- One sheet of the rotor core in a servo motor; the core is 63 mm long and turns at up to 4,100 rpm. Datum: the shaft axis.
- Shaft: 36.04 mm across, with one key 6 mm wide whose top is 20.5 mm from the axis.
- Magnets: eight poles round the core, in three rows of 21 mm. Each magnet covers 42° and has an inner radius of 35.05 mm, bond included.
- The rows must be turned by 5° from one to the next, to smooth the torque, and all sheets must be alike.
- Magnets are bonded on by hand and need a stop on each side.
- Torque: 42 N m at peak.
- 378,000 a year at 126 sheets a motor.

Three staggered rows from one kind of sheet is the main problem. Keyways 5° apart would run into each other, since a 6 mm notch spans 19° at the bore. The poles repeat every 45°, so a turn of 130° does the same work: it is three poles less 5°. The sheet therefore has three notches, at 0 and 130° either way, and each row of 42 sheets goes on the key by another one.

The notches are 6.04 mm wide and reach 20.8 mm from the axis, 0.3 mm above the key. The 36 mm bore is pressed onto the shaft with 0.04 mm.

Outside, the core is 70 mm across. Eight ribs, 1.6 mm wide and 1 mm high, stand in the 3° gaps between magnets, which are 1.8 mm wide there.

M400-50A, 0.5 mm thick, is stamped in a progressive die; 378,000 a year pay for it. Varnish on the strip bonds the sheets.

The part in CadQuery (millimetres):

```python
"""Rotor lamination."""

import math
import cadquery as cq

SHEET = 0.5
TEETH = 12
POLES = 8
CORE_D = 70
MAGNET_ROWS = 3
SKEW = 360 / math.lcm(TEETH, POLES) / MAGNET_ROWS  # from row to row: the rows cancel each other's cogging
ROW_TURNS = [(row - 1) * (SKEW - 3 * 360 / POLES) for row in range(MAGNET_ROWS)]  # each row of laminations goes on the key by another notch
MAGNET_RIB_W, MAGNET_RIB_H = 1.6, 1
CORE_SEAT_D = 36
CORE_KEY_W = 6
CORE_NOTCH_DEPTH = 2.8


def rotor_bore():
    bore = cq.Workplane("XY").circle(CORE_SEAT_D / 2).extrude(SHEET)
    notch = (
        cq.Workplane("XY")
        .box(CORE_KEY_W + 0.04, CORE_SEAT_D / 2 + CORE_NOTCH_DEPTH, SHEET, centered=(True, False, False))
        .edges("|Z")
        .fillet(0.25)
    )
    for turn in ROW_TURNS:
        bore = bore.union(notch.rotate((0, 0, 0), (0, 0, 1), -turn))
    return bore


def rotor_outline():
    outline = cq.Workplane("XY").circle(CORE_D / 2).extrude(SHEET)
    rib = (
        cq.Workplane("XY")
        .box(2 * MAGNET_RIB_H, MAGNET_RIB_W, SHEET, centered=(True, True, False))
        .edges("|Z")
        .fillet(0.4)
        .translate((CORE_D / 2, 0, 0))
    )
    for pole in range(POLES):
        outline = outline.union(rib.rotate((0, 0, 0), (0, 0, 1), (pole + 0.5) * 360 / POLES))
    return outline


# Ribs between the magnets locate them, and three notches for the key stagger the rows
lamination = rotor_outline().cut(rotor_bore())

result = lamination
```
